Where a mast leaves the side of our model it needs a square root block. The mast's 8 mm core runs through it into a metal socket behind the panel; only that socket may carry the mast.

Datum: the panel's outer face, on the mast's axis. The mast's sleeve begins at 30 mm, where it reaches up to 25.3 mm from the axis, with a round spigot 34 in diameter reaching 5 mm back towards the panel. A 1 mm skin on the panel has a 46.5 mm square window. Two screw heads, 4 mm across, stand 2.6 mm off the panel at 19 mm either side and 26 below. The socket's face lies 3 mm behind datum, with M3 threads 12 mm above and below the axis; the panel has 5 mm holes there. The core is pushed in blind from outside; in its place it ends 1 mm short of the socket's bottom. Ten a year, handled by visitors.

To keep load off the block, everything that passes through it has play sideways: 9.5 mm for the core, 35.5 for the spigot. Its screws thread into the socket and pass the panel's holes with play, so it lines up with the core. Endwise there is play too. A block 30 mm high would meet the sleeve's end with its face and the spigot with its recess's floor, at 25, so a mast that is bent or pushed would bear on it. The block is therefore 28 mm high, with the recess 5 deep; that leaves a gap of 2 mm at both places, or 1 mm if the core is pushed to the socket's bottom.

The outer body is 53 mm square, enough to frame the sleeve. Carried down to the panel, that square would land on the two screw heads, so the first 7 mm is a 45 mm neck that fits the window and passes them. The M3 heads sit in deep wells, 6 mm from the panel, and vanish under the sleeve. A funnel from 15 mm down to 9.5 guides the core.

It is printed in PA12 powder and painted. Two pockets from behind save material and are wide open, so the powder falls out; the rib left between them holds the screw wells.

The model, in OpenSCAD:

```openscad
// Mast collar. Its funnel leads the core to the socket, which alone may carry the mast.

$fn = 96;
eps = 0.01;

COLLAR_NECK = [45, 45];
COLLAR_NECK_H = 7;
COLLAR_W = 53;
COLLAR_H = 28;  // the sleeve begins at 30, so that it never bears on the collar
COLLAR_SCREWS = [[0, -12], [0, 12]];
COLLAR_SEAT = 6;
COLLAR_WELL = 6.5;
MAST_PLAY = 1.5;
CORE_D = 8;
CLEAR_3 = 3.4;

spigot_d = 34;
spigot_h = 5;
funnel_d = 15;
funnel_h = 5;

corner_r = 3;
top_chamfer = 1;

module rounded_rectangle(size, r) {
    offset(r = r) square([size.x - 2 * r, size.y - 2 * r], center = true);
}

module body() {
    linear_extrude(COLLAR_NECK_H + eps) rounded_rectangle(COLLAR_NECK, 6);

    c = COLLAR_W / 2 - corner_r;
    h = COLLAR_H - COLLAR_NECK_H;
    translate([0, 0, COLLAR_NECK_H])
        hull()
            for (x = [-c, c], y = [-c, c])
                translate([x, y, 0]) {
                    cylinder(r = corner_r, h = h - top_chamfer);
                    cylinder(r = corner_r - top_chamfer, h = h);
                }
}

module pockets() {
    translate([0, 0, -eps])
        linear_extrude(COLLAR_H - spigot_h - 2.5 + eps)
            difference() {
                rounded_rectangle([COLLAR_NECK.x - 5, COLLAR_NECK.y - 5], 4);
                square([COLLAR_WELL + 4, COLLAR_NECK.y], center = true);
                circle(d = funnel_d + 2);
            }
}

// Socket for the spigot, funnel and core hole in one profile
module bore() {
    socket_r = (spigot_d + MAST_PLAY) / 2;
    core_r = (CORE_D + MAST_PLAY) / 2;
    floor_z = COLLAR_H - spigot_h;
    rotate_extrude()
        polygon([
            [0, -eps],
            [core_r, -eps],
            [core_r, floor_z - funnel_h],
            [funnel_d / 2, floor_z],
            [socket_r, floor_z],
            [socket_r, COLLAR_H + eps],
            [0, COLLAR_H + eps]
        ]);
}

module screw_hole() {
    translate([0, 0, -eps]) cylinder(d = CLEAR_3, h = COLLAR_H + 2 * eps);
    translate([0, 0, COLLAR_SEAT]) cylinder(d = COLLAR_WELL, h = COLLAR_H - COLLAR_SEAT + eps);
}

difference() {
    body();
    pockets();
    bore();
    for (p = COLLAR_SCREWS) translate(p) screw_hole();
}
```
